Under the hollow swivel reducer of a robot, a bath of fluid grease needs a floor that stays still while a steel tube, 85 mm in diameter, turns through its middle at up to 21 rpm. The floor hangs from the underside of the reducer's fixed case, a ring 332 to 358 mm across that can be ordered with threads, inside a base bore of 360 H7 on the same axis; the reducer's turning carrier is 4 mm above that underside, and the tube reaches 15 mm below it. Filling may put 0.5 bar on the floor, access is from below, and the yearly need is 400.

The lip seal on the tube decides this part, because it must run true to the swivel axis. I make the pan 359.8 mm across, so that the base's 360 mm bore, which H7 lets grow by 0.057 mm, centres it within 0.13 mm, and mill rim and seal bore in one set-up from 6061 tooling plate.

The bore is 100 mm, for a standard 85 x 100 x 9 seal, and has a lead-in at the top, where the seal is pressed in. A thickness of 10 mm takes the whole seal.

Twelve M6 screws on a 345 mm circle fall on the middle of the case's narrow ring. At 0.5 bar the grease pushes with about 4 kN, or 0.34 kN a screw. The top is flat, so it stays 4 mm clear of the carrier. Liquid gasket between it and the case's ring keeps the grease in.

The part in build123d (millimetres):

```python
"""Grease pan. z = 0 is its underside and z points up, so the underside of the reducer's case is at z = 10. PAN_HOME is the pan's place in the robot, 168 above the floor."""

import math
from typing import NamedTuple
from build123d import *

class Bolts(NamedTuple):
    """Cap screws M d x length. The heads bear on seat, sunk so deep; the thread begins grip below it."""
    d: float
    length: float
    seat: Plane
    spots: list
    grip: float
    sunk: float = 0


class Holes(NamedTuple):
    """Plain holes from face down; blind ones end in the drill's point."""
    d: float
    depth: float
    face: Plane
    spots: list
    reamed: bool = False
    blind: bool = False


class Seat(NamedTuple):
    """A machined round, from its floor up. A fit is finished to H7 and has a lead-in at its mouth; an island stays standing; a back seat is cut from behind."""
    floor: Plane
    d: float
    height: float
    fit: bool = False
    island: float = 0
    back: bool = False


class Flat(NamedTuple):
    """A milled rectangle, from its floor up."""
    floor: Plane
    length: float
    width: float
    height: float


def on_z(z, x=0, y=0, way=1):
    return Plane((x, y, z), x_dir=(1, 0, 0), z_dir=(0, 0, way))


def polar(r, angle, about=(0, 0)):
    return about[0] + r * math.cos(math.radians(angle)), about[1] + r * math.sin(math.radians(angle))


def ring(d, count, first=0):
    return [polar(d / 2, first + 360 * k / count) for k in range(count)]


PITCH = {3: 0.5, 4: 0.7, 5: 0.8, 6: 1, 8: 1.25, 10: 1.5, 12: 1.75, 16: 2}
TAP_DRILL = {3: 2.5, 4: 3.3, 5: 4.2, 6: 5, 8: 6.8, 10: 8.5, 12: 10.2, 16: 14}
CLEARANCE = {3: 3.4, 4: 4.5, 5: 5.5, 6: 6.6, 8: 9, 10: 11, 12: 13.5, 16: 17.5}  # ISO 273 medium
COUNTERBORE = {4: 8, 5: 10, 6: 11, 8: 15, 10: 20, 12: 20, 16: 26}
LEAD = 0.8
CUTTER_R = 10.5
CENTRE = [(0, 0)]
TUBE_D = 85
PAN_HOME, PAN_D, PAN_T = on_z(168), 359.8, 10  # the floor of the swivel's grease bath, under the reducer's case; its seal runs on the turning steel tube
PAN_BOLTS = Bolts(6, 20, Plane(PAN_HOME.location * Rot(180, 0, 0)), ring(345, 12, 15), PAN_T)
TUBE_SEAL = (TUBE_D, 100, 9)


def outline(corners, plane=Plane.XY):
    """A sketch through corners (u, v) or (u, v, radius)."""
    sense = sum(a[0] * b[1] - a[1] * b[0] for a, b in zip(corners, corners[1:] + corners[:1]))
    with BuildSketch(plane) as sketch:
        Polygon(*[corner[:2] for corner in corners[::1 if sense > 0 else -1]], align=None)
        for radius in sorted({corner[2] for corner in corners if corner[2:]}):
            fillet([v for v in sketch.vertices() if any(c[2:] == (radius,) and math.dist(c[:2], (v.X, v.Y)) < 1e-4 for c in corners)], radius)
    return sketch.sketch


def oblong(u0, u1, v0, v1, *radius):
    return [(u0, v0, *radius), (u1, v0, *radius), (u1, v1, *radius), (u0, v1, *radius)]


def turned(profile, plane=Plane.XY, mode=Mode.ADD):
    """Revolves (r, z) corners about the plane's normal."""
    revolve(outline(profile, Plane(plane.origin, plane.x_dir, -plane.y_dir)), Axis(plane.origin, plane.z_dir), mode=mode)


def prism(corners, plane, z0, z1, mode=Mode.ADD):
    extrude(outline(corners, plane.offset(z0)), z1 - z0, dir=plane.z_dir, mode=mode)


def point_of(d):
    """Length of a 140 degree drill point."""
    return d / 2 * math.tan(math.radians(20))


def thread_depth(bolts):
    return bolts.length + 2 * PITCH[bolts.d]


def drill_depth(bolts):
    return thread_depth(bolts) + 2 * PITCH[bolts.d]


def clearance_outline(bolts):
    """A clearance hole with its counterbore."""
    r, top = CLEARANCE[bolts.d] / 2, COUNTERBORE[bolts.d] / 2
    return [(0, -bolts.grip), (r, -bolts.grip), *([(r, 0), (top, 0), (top, bolts.sunk), (0, bolts.sunk)] if bolts.sunk else [(r, 0), (0, 0)])]


def thread_outline(bolts):
    """A tapped hole: the thread at its major diameter, then the tap drill and its point."""
    r, core, end, floor = bolts.d / 2, TAP_DRILL[bolts.d] / 2, -thread_depth(bolts), -drill_depth(bolts)
    return [(0, floor - point_of(2 * core)), (core, floor), (core, end), (r, end), (r, -bolts.grip), (0, -bolts.grip)]


def cut_outline(cut):
    r = cut.d / 2
    if isinstance(cut, Holes):
        return [(0, -cut.depth - cut.blind * point_of(cut.d)), (r, -cut.depth), (r, 0), (0, 0)]
    mouth = [(r, cut.height - LEAD), (r + LEAD, cut.height)] if cut.fit else [(r, cut.height)]
    return [(cut.island / 2, 0), (r, 0), *mouth, (cut.island / 2, cut.height)]


def cutters(profile, face, spots=CENTRE):
    with BuildPart() as tool:
        turned(profile)
    return [tool.solid().moved(face.location * Pos(u, v, 0)) for u, v in spots]


def machine(cuts=(), cleared=(), tapped=(), home=Plane.XY):
    """Takes flats, seats, plain holes, clearance holes and threads from the part in hand."""
    tools = []
    for cut in cuts:
        if isinstance(cut, Flat):
            with BuildPart(mode=Mode.PRIVATE) as flat:
                prism(oblong(-cut.length / 2, cut.length / 2, -cut.width / 2, cut.width / 2, CUTTER_R), cut.floor, 0, cut.height)
            tools.append(flat.solid())
        else:
            tools += cutters(cut_outline(cut), cut.floor) if isinstance(cut, Seat) else cutters(cut_outline(cut), cut.face, cut.spots)
    for patterns, hole in ((cleared, clearance_outline), (tapped, thread_outline)):
        tools += [tool for bolts in patterns for tool in cutters(hole(bolts), bolts.seat, bolts.spots)]
    with Locations(home.location.inverse()):
        add(tools, mode=Mode.SUBTRACT)


def bush(bore, d, length, lead=LEAD):
    """The outline of a plain sleeve with a lead-in at both mouths."""
    return [(bore / 2 + lead, 0), (d / 2, 0), (d / 2, length), (bore / 2 + lead, length), (bore / 2, length - lead), (bore / 2, lead)]


def round_piece(profile, home=Plane.XY, **work):
    with BuildPart() as piece:
        turned(profile)
        machine(home=home, **work)
    return piece.part


result = round_piece(bush(TUBE_SEAL[1], PAN_D, PAN_T)[1:-1] + [(TUBE_SEAL[1] / 2, 0)], PAN_HOME, cleared=[PAN_BOLTS])
```
